Four round uprights carry a rod frame above a turntable, and each needs a foot that holds it square on the table. The upright is 20 mm in diameter, ends flat inside a 1 mm bevel, and has an M8 thread 14 mm deep in its lower end. The table is a 4 mm plate with a 9 mm hole on the upright's axis, open to a screw from below. A push of 200 N on the frame, up to 535 mm above the table, is shared by the four, so each foot sees about 27 N m. The uprights must come off for repair. Glaze and water run over the table daily. With four to a machine, 80 are needed a year.

A screw from below can clamp the table, the foot's floor and the upright's end in one stack, so the foot is a flanged cup with a 9 mm hole through its floor. The floor is 5 mm thick. The upright's flat end pulls down on it, and this sets the upright square; the 20.25 mm bore only locates it and lets it slide in by hand.

The flange is 44 mm across. Tipping about its edge, 27 N m pulls on the screw with 27 / 0.022 = 1.2 kN. The upright's own end is narrower: its flat is 18 mm across, and tipping about that edge pulls with 27 / 0.009 = 3.0 kN, still well below the preload of a stainless M8, about 11 kN. The flange also spreads the load over the thin table.

The cup is 34 mm tall and takes in 29 mm of the upright. Its wall is 3.9 mm. Every surface is round about one axis, so it is turned and bored from 304 bar, with a lead-in at the bore and bevelled rims that wipe clean.

The part in CadQuery (millimetres):

```python
"""Upright foot."""

import cadquery as cq

CLEAR = {3: 3.4, 4: 4.5, 5: 5.5, 6: 6.6, 8: 9, 10: 11}
LEAD_IN = 0.5
UPRIGHT_D = 20
FOOT_FLOOR = 5

foot = (
    cq.Workplane("XY")
    .circle(44 / 2)
    .extrude(6)
    .faces(">Z")
    .edges()
    .chamfer(1)
    .faces(">Z")
    .workplane()
    .circle(28 / 2)
    .extrude(34 - 6)
    .faces(">Z")
    .edges()
    .chamfer(1)
    .faces(">Z")
    .workplane()
    .cboreHole(CLEAR[8], UPRIGHT_D + 0.25, 34 - FOOT_FLOOR)
    .faces(">Z")
    .edges(cq.selectors.RadiusNthSelector(0))
    .chamfer(LEAD_IN)
)

result = foot
```
